Inside a robot joint a hollow motor shaft drives the gear at up to 3,030 rpm with 1.5 N m. Along z from the joint's output end it carries: a gear cam of 28 mm bore at 5.5 to 15.5 mm, driven by a flat 13.4 mm from the axis; a lip seal for 29 mm at 29.5 to 33.5; a bearing of 30 x 42 x 7 at 36 to 43, held both ways; a magnet ring of 51 mm bore at 50 to 63; and a second such bearing from 69.5. A spring-loaded brake pack of 30 mm bore follows at 76.5 to 83, pushing with 110 N, its two plates keyed 28.9 mm across flats. At 84 to 88 a code ring of 30 mm bore sits outside and a 20 x 27 x 4 bearing inside. That inner bearing guides a slowly turning tube, 21.6 mm outside, which runs through the shaft. The joint is greased at the gear end and dry behind the seal. Make 9,000 yearly.

Torque hardly matters: at the cam's seat 1.5 N m gives less than 1 MPa. What counts is true running at 3,030 rpm and a smooth track for the seal, so the shaft is turned from quenched and tempered 42CrMo4, and the seats of cam, seal and bearings are ground in one holding. The seal's lip runs at up to 4.6 m/s, which asks for a track of about 55 HRC, and the tempered steel has only some 30. So before grinding, the track is induction hardened to 55 HRC, about 0.5 mm deep in its 2.5 mm wall.

The diameters rise from the gear end, 28, 29 and 30 mm, so each part slides over the smaller seats before it. The front bearing stops at a 32 mm shoulder, and a ring in a groove holds its other side. The second bearing comes from the rear against its own shoulder, and a second groove holds the ring that takes the brake's 110 N.

Two flats, 28.8 mm apart, key the brake plates. The 24 mm bore clears the tube by 1.2 mm all round. At the rear a pocket takes the tube's bearing; beside the flats its wall is only 0.9 mm, the thinnest place.

The part in OpenSCAD (millimetres):

```openscad
// Large rotor shaft.

$fn = 96;

gear_z = 5;  // size 25 gear
spline_w = 10;
race_z = 15;
race_w = 21;
brim = 3;
front_t = 4;
lip_seal = [29, 38, 4];
stack = 13;
winding = 5.5;
rotor_r = 25.5;
bearing = [30, 42, 7];
tube_bearing = [20, 27, 4];
cam_r = 14;
shaft_bore_r = 12;
clutch_flat = 0.6;

STAR_T = 2;
PLATE_T = 2.5;
PAD_T = 3;
RING_LAND = 2;

clutch_washer = 0.5;
clutch_plate = 0.5;
clutch_lining = 0.5;
clutch_spring = 2;
clutch_ring = 0.6;
clutch_groove = 0.7;
clutch_groove_deep = 0.4;
motor_gap = 2;  // from the reflecting code ring to the board

// the stack along the axis
brim_z = race_z + race_w;
front_z = brim_z + brim;
shoulder_z = front_z + front_t;
stack_z = shoulder_z + winding + 1.5;
web_z = stack_z + stack + winding + 1;
spring_z = web_z + bearing[2];
clutch_z = spring_z + clutch_washer + clutch_spring;
star_z = clutch_z + clutch_plate + clutch_lining;
clip_z = star_z + STAR_T + clutch_lining + clutch_plate;
bearing_z = shoulder_z - bearing[2];
grooves_z = [bearing_z - clutch_groove / 2, clip_z + clutch_ring - clutch_groove / 2];
plate_z = clip_z + 1.5;
board_z = plate_z + PLATE_T + PAD_T;
shaft_top = board_z - motor_gap;

CAM_FLAT = 0.6;
SLIP = 0.02;
TIGHT = 0.005;
EDGE = 0.4;

function xy(p) = [p[0], p[1]];
function toward(a, b, d) = a + d * (b - a) / norm(b - a);

// A closed outline. A third number chamfers that corner.
module outline(points) {
    n = len(points);
    polygon([
        for (i = [0 : n - 1])
            let (p = xy(points[i]),
                 before = xy(points[(i + n - 1) % n]),
                 after = xy(points[(i + 1) % n]))
            each len(points[i]) == 3
                ? [toward(p, before, points[i][2]), toward(p, after, points[i][2])]
                : [p]
    ]);
}

// A ring's groove, from its lower edge to its upper one.
function groove(seat, root, z) = [
    [seat, z - clutch_groove / 2], [root, z - clutch_groove / 2],
    [root, z + clutch_groove / 2], [seat, z + clutch_groove / 2]
];

// It steps up from the wave generator's seat to the seal's track and on to the
// front bearing, which lies between a shoulder and a ring.
module rotor_shaft_profile() {
    seat = bearing[0] / 2;
    track = lip_seal[0] / 2;
    cam = cam_r - 2 * TIGHT;
    hub = rotor_r - SLIP;
    pocket = tube_bearing[1] / 2 + 3 * TIGHT;
    step = bearing[0] / 2 + 1;
    root = bearing[0] / 2 - clutch_groove_deep;
    low = gear_z + 0.5;
    cam_top = gear_z + spline_w + 0.5;
    land = bearing_z - RING_LAND;
    top = stack_z + stack;

    outline([
        [shaft_bore_r, low],
        [cam, low, EDGE],
        [cam, cam_top],
        [track, cam_top, 0.25],
        [track, land],
        [seat, land, 0.25],
        each groove(seat, root, grooves_z[0]),
        [seat, shoulder_z],
        [step, shoulder_z],
        [step, stack_z - 2],
        [rotor_r + 1.5, stack_z - 2],
        [rotor_r + 1.5, stack_z],
        [hub, stack_z],
        [hub, top, EDGE],
        [step, top],
        [step, web_z],
        [seat, web_z],
        each groove(seat, root, grooves_z[1]),
        [seat, shaft_top, 0.3],
        [pocket, shaft_top, 0.3],
        [pocket, shaft_top - tube_bearing[2]],
        [shaft_bore_r, shaft_top - tube_bearing[2]]
    ]);
}

difference() {
    rotate_extrude() rotor_shaft_profile();

    // drives the wave generator
    translate([cam_r - CAM_FLAT, -10, gear_z])
        cube([2, 20, spline_w + 0.5]);

    // drive the clutch plates
    for (a = [0, 180])
        rotate([0, 0, a])
            translate([bearing[0] / 2 - clutch_flat, -10, clutch_z - clutch_plate])
                cube([2, 20, 20]);
}
```
